Gear grease must not creep along the shaft into a stepper motor. Please design what holds the shaft seal between them. Each tracker has two drives, so we need 600 a year.

Datum: a step inside the motor's adapter, distances toward the gear.

- Adapter: 40 mm bore on the gear's side, narrowing to 38.1 mm at the datum. The part goes in from the gear's side.
- Motor shaft: 8 mm, on the bore's axis, at up to 50 rpm.
- Seal: 8 x 16 x 5 mm, its lip toward the gear.
- A 20 mm coupling hub turns with the shaft from 8 mm onward, and must not be touched.

The bore also centres the motor within hundredths, so nothing may strain it. There is no load beyond a little grease pressure. -40 to +65 degrees C.

It has to place a small seal on the shaft's axis without spreading the bore that centres the motor. A press fit would do just that, so the outside is 39.95 mm, with 0.05 mm of play, and retaining compound bonds and seals it against the step.

I turn it from 6061, the rim and the seal's seat in one chucking so that they are concentric. It is then parted off, faced and tumbled.

It is 7 mm long, which leaves 1 mm to the turning coupling hub. The 16 mm seat is 5.5 mm deep for the 5 mm seal. A 1.5 mm lip with a 12 mm hole stops the seal on the gear's side and clears the shaft by 2 mm all round. Chamfers of 0.5 mm lead the seal into its seat and the rim into the bore.

CAD program (FreeCAD, mm):

```python
"""Seal holder. Carries the motor's shaft seal, against the step in the adapter.

z runs from its face on the gear's side toward the motor; the step is at z = 7.
"""

import FreeCAD as App
import Part
from FreeCAD import Vector

FIT = 0.05  # play of a spigot in its bore
LEAD = 0.5  # lead-in chamfer
ADAPTER_ROOM_D = 40
HOLDER_H, HOLDER_LIP_D, HOLDER_LIP = 7, 12, 1.5
MOTOR_SEAL = (8, 16, 5)

outside = ADAPTER_ROOM_D - FIT
lip_r, outside_r, seal_r = HOLDER_LIP_D / 2, outside / 2, MOTOR_SEAL[1] / 2

# Half the section, from (radius, z) corners
corners = [
    (lip_r, 0),
    (outside_r - LEAD, 0),
    (outside_r, LEAD),
    (outside_r, HOLDER_H - LEAD),
    (outside_r - LEAD, HOLDER_H),
    (seal_r + LEAD, HOLDER_H),
    (seal_r, HOLDER_H - LEAD),
    (seal_r, HOLDER_LIP),
    (lip_r, HOLDER_LIP),
]
points = [Vector(r, 0, z) for r, z in corners]
half_section = Part.Face(Part.makePolygon(points + points[:1]))
holder = half_section.revolve(Vector(0, 0, 0), Vector(0, 0, 1), 360)

result = holder
Part.show(result)
```
